A truck's fork plate hangs by its top edge on a fixed plate and slides sideways on it. Normally the load presses its lower edge home. If the fork tips come down on an obstacle, the lower edge swings away, and two hooks must catch it.

Datum: y rearward from the fork plate's rear face, z up from the underside of the slide pad.

- The pad wraps the fixed plate's lower edge: y 0 to 35, z 0 to 35, and 247 to each side of the middle. Its two lower corners have 3 mm chamfers.
- The hooks weld to the fork plate, centred 180 to each side, and slide ±50 with it.
- The forks' own hooks reach up to z −20 close behind the fork plate. Below z −18 the plate's rear face steps forward by 9 to make room for them.
- Force: up to 4.5 kN on each hook, pulling it against the pad's rear face.
- The fork plate is slid on from the side. 600 a year.

The hook has to pass under the pad and come up behind it, so its section is an L. Sawn into 100 mm lengths from an S355 profile made to order, it needs no other work before it is welded to the fork plate.

Under the pad there is 20 mm before the forks' hooks. A 14 mm leg with 0.5 mm of play above it leaves about 6 mm below. The rear leg stands 1 mm behind the pad, so in normal work the hook touches nothing and adds no friction.

The rear leg rises 45 mm from the hook's own underside and overlaps the pad by about 30, of which the chamfer takes 3. A force at the middle of the rest bends the corner with 4.5 kN × 24 mm = 108 N·m. Over 100 × 14 mm of section that is 33 MPa.

A square foot would leave too little room for its welds. The pad's chamfer above the foot and the plate's step below it leave 3.5 mm each, so only 3 mm fillets would fit. Their throat is 2.1 mm, and 3 mm is the usual least. So the profile has a 6 mm bevel at 45° on both edges of the foot that meet the fork plate, to be welded flush. Even if 2 mm at each root stays unfused, the welds carry the load at about 40 MPa.

At full side shift one hook runs past the pad's end, but 67 of its 100 mm still engage.

CAD program (CadQuery, mm):

```python
"""Lower hook. Here y runs forward from the rear leg's back to the fork plate at y = 50, and z up from the hook's underside, 14.5 below the pad."""

import cadquery as cq

LOWER_HOOK_W = 50
LOWER_HOOK_H = 45
LOWER_HOOK_T = 14
LOWER_HOOK_BEVEL = 6  # on both edges of the foot, for welds that end flush


def shift_hook(w, h, t, length):
    return (
        cq.Workplane("YZ")
        .polyline([(0, 0), (w, 0), (w, t), (t, t), (t, h), (0, h)])
        .close()
        .extrude(length / 2, both=True)
    )


hook = (
    shift_hook(LOWER_HOOK_W, LOWER_HOOK_H, LOWER_HOOK_T, 100)
    .faces(">Y")
    .edges("|X")
    .chamfer(LOWER_HOOK_BEVEL)
)

result = hook
```
